A toy's handset doubles as a building piece, so a connector must click into the middle of each flat side. Depths are from the outside of that side.

- The case's two halves meet in the plane of the socket's axis. Together they leave a 12.3 mm hole in a wall 2.2 mm thick, with ribs behind it that start at a depth of 3.55 mm.
- The connector is a slit tube 19 mm long, 9.24 mm across, which springs to 9 mm. Its tip narrows to 7.4 mm, and a groove 8 mm across runs from 3.3 to 5.5 mm behind the tip. It must stand 10.5 mm out of the side.
- A child frees it with about 20 N, and the socket stays put.
- A brass insert inside begins at 11 mm.
- 100,000 a year.

The bore lies across the draw of both case halves, and the seam cuts through it. A separate ABS piece, trapped as the case closes, keeps it round and whole.

The bore is 8.5 mm deep, which leaves 10.5 mm of a 19 mm connector outside. Its end follows the connector's tip. With a 1.5 mm floor the piece is 10 mm deep and clears the insert.

A flange 14.4 mm across lies between depths of 2.4 and 3.5 mm, behind the wall and in front of the ribs. It takes push and pull without glue or screws.

Two nibs, 3 mm wide and 8.85 mm across, stand 3.65 mm above the floor, in the connector's groove. Toward the floor they are ramped at 15 degrees, so that a pull squeezes the connector's head free. They are only about 0.1 mm high on each side, so the mould's pin can be stripped past them.

The part in CadQuery (millimetres):

```python
"""Socket."""

import math
import cadquery as cq

HOLE_D = 9  # the building hole, which every plug fits
COLLAR_D = 14
LEAD_IN = 0.5
PLUG_TIP_D = 7.4
PLUG_NOSE_L = 0.7
PLUG_HEAD_L = 3.3
NIB_AT, NIB_D, NIB_W, NIB_RAMP = PLUG_HEAD_L + 0.35, 8.85, 3, 15  # nibs click in behind the head, this far from the plug's tip, and let go at about 20 N
BORE_DRAFT = 0.6
WALL = 2.2
SOCKET_D = 12.2
SOCKET_FLOOR = 1.5
SIDE_DEPTH = 8.5
SOCKET_FLANGE_D, SOCKET_FLANGE_T = 14.4, 1.2


def slope(degrees):
    return math.tan(math.radians(degrees))


def turned(profile):
    """A body of revolution about z, from (r, z) points."""
    return cq.Workplane("XZ").polyline(profile).close().revolve(360, (0, 0), (0, 1))


def socket_bore(depth):
    """A blind hole for a plug, from z = 0 down, which ends in the shape of the plug's tip."""
    grip, seat = HOLE_D / 2, PLUG_NOSE_L - depth
    mouth = grip - seat * slope(BORE_DRAFT)
    return turned([(0, 1), (mouth + 0.3, 1), (mouth + 0.3, 0), (mouth, -0.3), (grip, seat), (PLUG_TIP_D / 2 + 0.05, -depth), (0, -depth)])


def nibs(z, way, ramp=NIB_RAMP):
    """Two nibs in a bore, which lie in a plug's groove. Toward the plug's tip they are ramped, so that a child's pull frees it."""
    r, root = NIB_D / 2, HOLE_D / 2 + LEAD_IN + 0.1
    ring = turned([(r, z - way * 0.1), (r, z), (root, z + way * (root - r) / slope(ramp)), (root, z - way * (NIB_AT - PLUG_HEAD_L))])
    return ring.intersect(cq.Workplane("XY").box(NIB_W, COLLAR_D, COLLAR_D).translate((0, 0, z)))


r, flange = SOCKET_D / 2, -WALL - 0.2
socket = (
    turned([(0, 0), (r - 0.03, 0), (r, flange), (SOCKET_FLANGE_D / 2, flange), (SOCKET_FLANGE_D / 2, flange - SOCKET_FLANGE_T + 0.1),
            (r, flange - SOCKET_FLANGE_T + 0.1), (r - 0.1, -SIDE_DEPTH - 0.5), (r - 1, -SIDE_DEPTH - SOCKET_FLOOR), (0, -SIDE_DEPTH - SOCKET_FLOOR)])
    .cut(socket_bore(SIDE_DEPTH))
    .union(nibs(NIB_AT - SIDE_DEPTH, -1))
)

result = socket
```
